The head of a cleaning robot has a window all round its front half. Behind it sit a stereo depth camera and infrared floor sensors, which should not be seen from outside. Heights are from the floor, and x runs to the rear from the robot's vertical axis.

- The head's outline is 448 × 418 mm (corner radius 128) at height 507 and 456 × 426 (132) at 690; its wall is 3 mm thick.
- The gap to fill runs from height 527 to 690. Its upright edges stand at x −1.5 below and lean 1 degree to the rear; the lower corners have a 4 mm radius.
- A light ring sits on the top edge.
- Two panel switches of the 22 mm size stand in front at height 664, 66 mm to each side.
- Hands and cleaning cloths touch it daily. Needed: 1,000 a year.

Sensors must see out, and people must not see in, so I choose a dark polycarbonate that passes infrared. It also takes a slap on a stop switch without cracking. Bare, though, it scratches under daily wiping, and scratches blur the sensors' view. So its outside gets a clear hard coat that passes infrared. The bonded edges are masked, because adhesive holds better on the bare plastic.

The shape is a U of 3 mm wall that follows the head's outline, flush with its neighbours inside and out. It fills the gap but for 0.5 mm at the edges, where it is bonded; there are no screws or clips in the sensors' view. A close fit of 0.05 mm would be too tight for two large mouldings: if shrinkage scatters by 0.1%, each leg of 225 mm varies by 0.2 mm and the head's opening by as much, so a visor can come out 0.4 mm too long, and would stand proud in front. The 0.5 mm takes that up and leaves a joint of 0.1 to 0.9 mm, which a gap-filling adhesive fills. A jig holds the visor flush while it sets.

It is injection moulded and drawn upright. The upright edges lean by only 1 degree, so I tip the part forward in the mould to give the parting more slope there. It takes 5 degrees: the first one cancels the edges' lean to the rear, and the other four are the slope. Tipped back instead, the front wall would soon lose its own 1.25 degrees of draft.

The two switch holes, 22.3 mm across, face forward, square to the draw. In the mould each would need a side core, and they are only plain round holes, so they are drilled afterwards in a jig.

The model, in CadQuery:

```python
"""Visor. Dark, but clear to the depth camera's infrared; its outside is hard-coated."""

from math import radians, tan
import cadquery as cq

SIDES = (-1, 1)
HEIGHT = 715
WALL = 3
HEAD = ((507, 448, 418, 128), (690, 456, 426, 132))
HEAD_Z = HEAD[0][0]
HEAD_TOP = HEAD[-1][0]
VISOR_X, VISOR_Z, VISOR_LEAN, VISOR_GAP = -1.5, 527, 1, 0.5  # the gap takes up the scatter of both mouldings, and is filled with adhesive
BUTTON_HOLE = 22.3
FRONT_BUTTONS = [(side * 66, 664) for side in SIDES]  # a stop button and the main switch, in reach beside a wall and above the camera's view


def plan(skin, z, inset=0):
    """Length, width and corner radius of a tier at height z, so far inside its skin."""
    low, high = skin
    share = (z - low[0]) / (high[0] - low[0])
    length, width, radius = [a + share * (b - a) for a, b in zip(low[1:], high[1:])]
    return length - 2 * inset, width - 2 * inset, radius - inset


def tier(skin, z0, z1, inset=0):
    """The solid within a tier's skin from z0 to z1."""
    sections = []
    for z in (z0, z1):
        length, width, radius = plan(skin, z, inset)
        section = cq.Sketch().rect(length, width).vertices().fillet(radius)
        sections.append(section.moved(cq.Location(cq.Vector(0, 0, z))))
    return cq.Workplane("XY").placeSketch(*sections).loft(ruled=True)


def visor_edge(z, gap=0):
    """x and z of the visor's upright edge."""
    return VISOR_X - gap + (z - VISOR_Z) * tan(radians(VISOR_LEAN)), z


def visor_way(gap=0):
    """What the visor takes of the head's wall."""
    x, z = visor_edge(VISOR_Z + gap, gap)
    return (
        cq.Workplane("XZ")
        .polyline([(-400, z), (x, z), visor_edge(HEIGHT, gap), (-400, HEIGHT)])
        .close()
        .extrude(400, both=True)
        .edges(cq.selectors.NearestToPointSelector((x, 0, z)))
        .fillet(4)
    )


def visor_face(y, z):
    """A plane on the head's front, leaning as the visor does; its normal points out."""
    lean = (HEAD[1][1] - HEAD[0][1]) / 2 / (HEAD_TOP - HEAD_Z)
    return cq.Plane(origin=(-plan(HEAD, z)[0] / 2, y, z), xDir=(0, -1, 0), normal=(-1, 0, -lean))


def button_hole(face):
    return cq.Workplane(face).workplane(offset=-6).circle(BUTTON_HOLE / 2).extrude(8)


visor = (
    tier(HEAD, HEAD_Z, HEAD_TOP)
    .cut(tier(HEAD, HEAD_Z - 1, HEAD_TOP + 1, WALL))
    .intersect(visor_way(VISOR_GAP))
)
for at in FRONT_BUTTONS:  # stop button and main switch in front
    visor = visor.cut(button_hole(visor_face(*at)))

result = visor
```
